This is the removable, dry front of a fish-shaped underwater robot. Stations run aft from its tip; heights are from the centre line. 20 are needed a year.

- Meet the hull at station 168: 132 wide, heights -60 to 73.
- Hold a metal seal ring, axis at height 5: 118 across from station 142 to 156, then 122 to 168. A notch 6 wide and 2.5 deep at the top of its front end sets its roll.
- Give access to four M4 set screws at station 162, on the diagonals.
- Hold a brass slug from station 12, axis at height 4: a cone from 30 to 58 across in 20, then 58 across to station 54. Clear the discs screwed on behind it, 57 across, to station 66.
- Hold three downward port bushes, 20 × 10, with outer faces at (69, ±23, -36) and (83, 0, -43). A 17 mm socket spanner must reach their fittings.
- Clear the chassis. From station 68 aft it is 68 wide, heights -11 to 20, and from station 99 it rises to 35; leads loop over its boards. Under it hang a battery stop, within 18 of the middle, from station 83 and down to -25, and the battery in its cradle, 48 wide, from station 99 and down to -40.
- Carry a leak probe, 20 × 8, on a flat in the middle of the floor at station 118, height -48.
- Withstand 1.5 bar outside, in sea water.

The shape is a blunt, double-curved shell with seats facing aft and down. Powder printing makes it in one piece without a mould. PA12 is porous as sintered, so it is sealed with epoxy and painted.

The wall is 5 mm. It thins to about 2 mm above the slug's front edge and 2.5 mm under the ring's collar, where bonded metal backs it, and to 3 mm round the port wells. At the 66 mm half width, 0.15 × 66 / 5 gives about 2 MPa as a round shell. The crown is flatter than that and lies about 4 mm inside the mean circle, so 0.15 × 66 × 4 = 40 N mm bends each mm of wall, and 6 × 40 / 5² adds about 10 MPa. The sum, 12 MPa, is about a quarter of the 45 MPa that printed PA12 bears. Ahead of station 42 the nose stays solid around the slug, whose seat clears it by 0.3 mm.

The ring's socket leaves 0.5 mm all round for elastic adhesive. Eight short ribs at its floor centre the ring, and a 5.8 mm key enters the notch. Four 5 mm holes reach the set screws.

Each port has a 25 mm well for the spanner and a thick boss behind it, because the well would otherwise cut through the wall. The bushes supply the threads, so no printed thread has to seal.

CAD program (CadQuery, mm):

```python
"""Nose."""

import math
import cadquery as cq

FRONT_SEAM = 168
SEAM = 0.25
WALL = 5
BOND = 0.1
SEAT_GAP, RING_GAP, RING_RIB, RING_RIB_ANGLES = 0.3, 0.5, 5, range(0, 360, 45)  # sintered seats clear metal by more than they stray; elastic adhesive fills the gap
RING_KEY = (5.8, 2.2, 3.5)
RING_KEY_ANGLE = 90
FRONT_ROW = (66, -60, 73, 2.8, 2.2, 5)
NOSE_ROWS = [(0, 2, -7, -3, 2, 2, -5), (1, 8, -13, 3, 2, 2, -5), (5, 17, -20, 13, 2, 2, -4), (10, 23, -25, 20, 2, 2, -4), (20, 31, -31, 29, 2.1, 2.1, -3),
             (30, 37, -36, 36, 2.2, 2.1, -2), (45, 43, -41, 43, 2.3, 2.2, -1), (60, 48, -45, 48, 2.4, 2.2, 0), (90, 56, -51, 56, 2.5, 2.2, 2),
             (120, 61, -55, 63, 2.6, 2.2, 4), (145, 64, -58, 68, 2.7, 2.2, 5), (FRONT_SEAM - SEAM, *FRONT_ROW)]
FRONT_Z = 5
FRONT_BORE = 100
FRONT_RING_D = 118
NOSE_COLLAR_D = 122
SPIGOT_LENGTH = 25
NOSE_COLLAR = 12
LAND_D = 111.8
LOCK_SCREW_X, LOCK_SCREW_ANGLES, DIMPLE = -6, (45, 135, 225, 315), 1.8
BUSH_D = 20
BUSH_LENGTH = 10
WELL_D = 25
CHIN_PORTS = ((69, 23, -36), (69, -23, -36), (83, 0, -43))  # depth sensor, charging socket, altimeter
PROBES = ((118, -48), (510, -48), (315, -59))  # leak probes; only the first is in the nose
NOSE_WEIGHT_X, NOSE_WEIGHT_Z, NOSE_WEIGHT_D, NOSE_WEIGHT_TIP, NOSE_WEIGHT_CONE, NOSE_WEIGHT_LENGTH = 12, 4, 58, 30, 20, 42


def polar(radius, angle):
    return radius * math.cos(math.radians(angle)), radius * math.sin(math.radians(angle))


def aft(x, y=0, z=0):
    """A piece's z points aft, its x to the far side and its y up."""
    return cq.Location(cq.Plane((x, y, z), (0, 1, 0), (1, 0, 0)))


def down(x, y, z):
    return cq.Location(cq.Plane((x, y, z), (1, 0, 0), (0, 0, -1)))


def radial(radius, angle, z):
    """On a round piece, looking outward."""
    return cq.Location(cq.Plane((*polar(radius, angle), z), (0, 0, 1), (*polar(1, angle), 0)))


FRONT_JOINT = aft(FRONT_SEAM, 0, FRONT_Z)
CHIN_SEATS = [down(*p) for p in CHIN_PORTS]
LOCK_SEATS = [radial(LAND_D / 2 - DIMPLE + 8, a, LOCK_SCREW_X) for a in LOCK_SCREW_ANGLES]


def block(x0, x1, y0, y1, z0, z1):
    return cq.Workplane("XY", origin=(x0, y0, z0)).box(x1 - x0, y1 - y0, z1 - z0, centered=False)


def rod(d, z0, z1, at):
    return cq.Workplane("XY", origin=(0, 0, z0)).circle(d / 2).extrude(z1 - z0).val().moved(at)


def turn(points, at):
    """Revolves an outline of (radius, z) points about the place's z."""
    return cq.Workplane("XZ").polyline(points).close().revolve(360, (0, 0, 0), (0, 1, 0)).val().moved(at)


def bore(place, d, depth, sink):
    """A countersunk hole down the place's z."""
    return turn([(0, 3), (sink / 2, 3), (sink / 2, 0), (d / 2, (d - sink) / 2), (d / 2, -depth), (0, -depth)], place)


def superellipse(half, high, power, angle):
    c, s = math.cos(angle), max(math.sin(angle), 0)
    return half * math.copysign(abs(c) ** (2 / power), c), high * round(s, 12) ** (2 / power)


def section(x, half, z0, z1, above, below, mid):
    """The hull's outline at one station."""
    edges = []
    for high, power in ((z1 - mid, above), (z0 - mid, below)):
        fine = [cq.Vector(x, y, mid + z) for y, z in (superellipse(half, high, power, k * math.pi / 400) for k in range(401))]
        run = [0]
        for a, b in zip(fine, fine[1:]):
            run.append(run[-1] + (b - a).Length)
        points = [fine[0]]
        for k in range(1, 12):
            s = run[-1] * k / 12
            i = sum(r <= s for r in run) - 1
            points.append(fine[i] + (fine[i + 1] - fine[i]) * ((s - run[i]) / (run[i + 1] - run[i])))
        points.append(fine[-1])
        ways = [cq.Vector(0, 0, way * high).normalized() * (run[-1] / 12) for way in (1, -1)]
        edges.append(cq.Edge.makeSpline(points, tangents=ways, parameters=list(range(13)), scale=False))
    return cq.Wire.assembleEdges(edges)


def even(rows, count):
    """Rows at even steps, on curves that pass through the given ones and never overshoot them."""
    steps = [math.hypot(b[0] - a[0], max(abs(v - u) for u, v in zip(a[1:4], b[1:4]))) for a, b in zip(rows, rows[1:])]
    rates = [[(v - u) / h for u, v in zip(a, b)] for a, b, h in zip(rows, rows[1:], steps)]
    slopes = [rates[0], *([2 * p * q / (p + q) if p * q > 0 else 0 for p, q in zip(a, b)] for a, b in zip(rates, rates[1:])), rates[-1]]
    out = []
    for i in range(count):
        s, k = i * sum(steps) / (count - 1), 0
        while k < len(steps) - 1 and s > steps[k]:
            s, k = s - steps[k], k + 1
        t, h = s / steps[k], steps[k]
        out.append([(1 + 2 * t) * (1 - t) ** 2 * a + t * (1 - t) ** 2 * h * p + t * t * (3 - 2 * t) * b + t * t * (t - 1) * h * q
                    for a, b, p, q in zip(rows[k], rows[k + 1], slopes[k], slopes[k + 1])])
    return out


def inset(rows, wall):
    near = [(rows[max(k - 1, 0)], rows[min(k + 1, len(rows) - 1)]) for k in range(len(rows))]
    thick = lambda k, i: wall * math.hypot(1, (near[k][1][i] - near[k][0][i]) / (near[k][1][0] - near[k][0][0]))
    inner = [(r[0], r[1] - thick(k, 1), r[2] + thick(k, 2), r[3] - thick(k, 3), *r[4:]) for k, r in enumerate(rows)]
    return [r for r in inner if min(r[1], r[6] - r[2], r[3] - r[6]) > 4]


def body(rows, count, wall=0):
    """A smooth solid through the rows; with wall, the room inside it."""
    rows = even(rows, count)
    return cq.Workplane(obj=cq.Solid.makeLoft([section(*r) for r in (inset(rows, wall) if wall else rows)]))


def port_boss(seat):
    return [rod(BUSH_D + 7, -BUSH_LENGTH - 2.5, 20, seat), rod(WELL_D + 6, -3.5, 21, seat)]


def port_socket(seat):
    return [rod(WELL_D, 0, 14, seat), rod(BUSH_D + 2 * SEAT_GAP, -BUSH_LENGTH, 1, seat), rod(14, -BUSH_LENGTH - 5, 2, seat)]


def ring_seat(part, mouth, d, depth):
    """A bonded ring's socket, with a lead-in; short ribs at its floor centre the ring in an even glue line, and a key enters its notch."""
    width, height, reach = RING_KEY
    part = part.cut(bore(mouth, d + 2 * RING_GAP, depth, sink=d + 2 * RING_GAP + 2))
    rib = block(-0.5, RING_RIB, -1, 1, 0, RING_GAP + 0.2).val()
    for a in RING_RIB_ANGLES:
        part = part.union(rib.moved(mouth * radial(d / 2 + BOND, a, -depth)))
    key = block(-0.5, height, -width / 2, width / 2, -reach, RING_GAP + 0.3).edges("|Z and >X").chamfer(0.6)
    return part.union(key.val().moved(mouth * radial(d / 2, RING_KEY_ANGLE, -depth)))


def nose_weight(grow, at):
    tip, r = NOSE_WEIGHT_TIP / 2 + grow, NOSE_WEIGHT_D / 2 + grow
    return turn([(0, 0), (tip, 0), (r, NOSE_WEIGHT_CONE), (r, NOSE_WEIGHT_LENGTH), (0, NOSE_WEIGHT_LENGTH)], at)


seat = nose_weight(SEAT_GAP, aft(NOSE_WEIGHT_X, 0, NOSE_WEIGHT_Z))
lip = -SPIGOT_LENGTH - 1
room = body(NOSE_ROWS, 22, WALL).intersect(block(NOSE_WEIGHT_X + NOSE_WEIGHT_CONE + 10, FRONT_SEAM + lip - 3, -80, 80, -80, 90))
for port in CHIN_SEATS:
    for boss in port_boss(port):
        room = room.cut(boss)
x, z = PROBES[0]
room = room.cut(block(x - 12, x + 12, -6, 6, z - 10, z))

nose = (
    body(NOSE_ROWS, 22)
    .cut(room)
    .cut(seat)
    .cut(rod(FRONT_BORE + 6, lip - 4, 1, FRONT_JOINT))
)
nose = ring_seat(nose, FRONT_JOINT, FRONT_RING_D, -lip)
nose = nose.cut(bore(FRONT_JOINT, NOSE_COLLAR_D + 2 * RING_GAP, NOSE_COLLAR + RING_GAP, sink=NOSE_COLLAR_D + 2 * RING_GAP + 1.5))
for lock in LOCK_SEATS:
    nose = nose.cut(rod(5, -3, 15, FRONT_JOINT * lock))
for port in CHIN_SEATS:
    for socket in port_socket(port):
        nose = nose.cut(socket)

result = nose
```
